- Seals a suction pad of a glass lifter against the pane and gives it grip.
- Plate: aluminium disc, 352 mm diameter, 12.7 mm thick. Its rim has a groove 4 mm wide and 2 mm deep, starting 2.5 mm from the glass side.
- In the plate's glass side: a screw head of 27 mm at the centre, an air port at 106 mm radius, and two blind holes, 8 mm wide and 3.5 mm deep, at the same radius, 120° either side of the port.
- A round strainer, 20 × 2 mm, must be held over the port.
- Vacuum 60 to 70 kPa. At 60 kPa and a friction of 0.5, each pad must hold at least 2.85 kN sideways while the pane pulls it with 0.75 kN.
- The next pad's centre can be as near as 405 mm.
- Sun, rain, up to 45 °C. Changed on site without glue. 800 a year.

The side load needs 2.85 / 0.5 = 5.7 kN of suction and the pull 0.75 kN more, together 0.108 m². A lip sealing at 387 mm gives 0.118 m² and 7 kN; the outside, at 390 mm, stays clear of the next pad. I mould it in EPDM, which stands sun and rain.

The soft lip touches first. After 4 mm it has given way and the ribs land together, all of one height. They carry the pressure and the grip. Gaps in the ribs let air through, so the vacuum reaches the lip.

The 3 mm skin behind the ribs is open at the centre and through four 8 mm holes. The vacuum therefore acts on the plate itself and presses it onto the ribs, and the rim isn't pulled off.

The rim's bead is moulded 2 mm small in diameter and 0.6 mm too thick for the groove, so it snaps in and seals without glue. Two nubs stop the seal from turning. One stands 120° from the port, the other only 90°. With both at 120°, the seal would also fit 120° out: one nub would drop into the 13 mm port and the skin would shut it, so the pad would get no vacuum and the pane could fall. At 90° and 120° the seal seats one way only; turned any other way, a nub stands on the flat plate and lifts the skin by 3 mm. I ask the plate's designer to move one blind hole to suit: seen from the glass side, the one 120° clockwise from the port goes to 90°. A 19.4 mm hole grips the strainer. The mould parts at the lip's outer edge, off the sealing face.

The model, in CadQuery:

```python
"""Pad seal. z = 0 is the free lip's sealing face; the plate's glass side lies at z = PAD_FACE, 10.3 mm, with its port toward +X.
All ribs land on the glass together and let the air by, so the vacuum reaches the lip: 7 kN at 0.6 bar.
The skin is open, so the vacuum acts on the plate itself and presses it onto the ribs: the bead carries no load."""

import math
import cadquery as cq

PLATE = 12.7
PAD_D, PAD_PLATE_D = 390, 352
PAD_BACK = 23
PAD_FACE = PAD_BACK - PLATE
PAD_PORT_R = 106
SEAL_SKIN, SEAL_RIM = 3, 2.4
GROOVE_AT, GROOVE_W, GROOVE_D = 2.5, 4, 348  # round the plate's rim, for the seal's bead
SEAL_STRETCH, BEAD_SQUEEZE = 2, 0.6  # the seal is moulded so much too small and its bead too thick
RIB_CREST, RIB_W, RIB_GAP, RIB_RADII = 4, 8, 10, (38, 64, 90, 122, 145)
RING_R, RING_NOTCHES, RING_NOTCH_W = 167.5, 8, 6  # the outermost rib
SEAL_EYE, BREATHER_D, BREATHER_R, BREATHERS, SEAL_DRAFT = 56, 8, 155, 4, 1  # openings in the seal's skin, and how much they widen toward the glass
NUB_D = 8
NUB_H = 3
NUB_ANGLES = (90, 240)  # from the port: unequal to its two sides, so that the seal seats one way only
SCREEN_D = 20
SCREEN_GRIP = 0.6


def polar(r, angle):
    return r * math.cos(math.radians(angle)), r * math.sin(math.radians(angle))


def half(profile):
    """Half the section of a turned piece, from (diameter, z) or (diameter, z, radius) corners."""
    points = [(c[0] / 2, c[1]) for c in profile]
    sketch = cq.Sketch().polygon([*points, points[0]])
    for d, z, radius in (c for c in profile if len(c) > 2):
        sketch = sketch.vertices(cq.selectors.NearestToPointSelector((d / 2, z, 0))).fillet(radius).reset()
    return sketch


PAD_RIM = [(PAD_PLATE_D, 0), (PAD_PLATE_D, GROOVE_AT), (GROOVE_D, GROOVE_AT), (GROOVE_D, GROOVE_AT + GROOVE_W), (PAD_PLATE_D, GROOVE_AT + GROOVE_W), (PAD_PLATE_D, PLATE)]
NUBS = [polar(PAD_PORT_R, angle) for angle in NUB_ANGLES]
SEAL_FACE = PAD_FACE - SEAL_SKIN
SEAL_BEAD = [(d - SEAL_STRETCH, PAD_FACE + z + side * BEAD_SQUEEZE / 2) for (d, z), side in zip(PAD_RIM[-2::-1], (1, 1, -1, -1, 0))]
SEAL_PROFILE = [  # skin, outermost rib, lip, flank, and the bead that snaps into the plate's rim and seals there
    (SEAL_EYE + SEAL_DRAFT, SEAL_FACE), (2 * RING_R - 13, SEAL_FACE), (2 * RING_R - RIB_W, RIB_CREST), (2 * RING_R + RIB_W, RIB_CREST), (2 * RING_R + 13, SEAL_FACE),
    (360, SEAL_FACE), (PAD_D - 3, 0), (PAD_D, 0), (PAD_D, 1.2), (372, 12, 25), (363, PAD_BACK + SEAL_RIM - 1), (360, PAD_BACK + SEAL_RIM),
    (PAD_PLATE_D - SEAL_STRETCH, PAD_BACK + SEAL_RIM), *SEAL_BEAD, (SEAL_EYE, PAD_FACE)]

body = cq.Workplane("XZ").placeSketch(half(SEAL_PROFILE)).revolve(360, (0, 0, 0), (0, 1, 0))

notches = cq.Workplane("XY").polarArray(RING_R, 0, 360, RING_NOTCHES).rect(2 * RIB_W, RING_NOTCH_W).extrude(SEAL_FACE)

ribs = cq.Workplane("XY", origin=(0, 0, RIB_CREST))
for k, radius in enumerate(RIB_RADII):
    span = 90 - math.degrees((RIB_GAP + RIB_W) / radius)
    inner, outer = radius - RIB_W / 2, radius + RIB_W / 2
    for quarter in range(4):
        start = 90 * quarter + 45 * (k % 2) - span / 2
        end = start + span
        ribs = (
            ribs.moveTo(*polar(outer, start))
            .threePointArc(polar(outer, start + span / 2), polar(outer, end))
            .tangentArcPoint(polar(inner, end), relative=False)
            .threePointArc(polar(inner, start + span / 2), polar(inner, start))
            .tangentArcPoint(polar(outer, start), relative=False)
            .close()
        )
ribs = ribs.extrude(SEAL_FACE - RIB_CREST)

nubs = cq.Workplane("XY", origin=(0, 0, PAD_FACE)).pushPoints(NUBS).circle(NUB_D / 2).extrude(NUB_H)

breather = cq.Solid.makeCone((BREATHER_D + SEAL_DRAFT) / 2, BREATHER_D / 2, SEAL_SKIN)
breathers = (
    cq.Workplane("XY", origin=(0, 0, SEAL_FACE))
    .polarArray(BREATHER_R, 0, 360, BREATHERS)
    .eachpoint(lambda loc: breather.moved(loc), useLocalCoordinates=True)
)

port = cq.Workplane("XY", origin=(PAD_PORT_R, 0, 0)).circle((SCREEN_D - SCREEN_GRIP) / 2).extrude(PAD_BACK)

result = body.cut(notches).union(ribs).union(nubs).cut(breathers).cut(port)
```
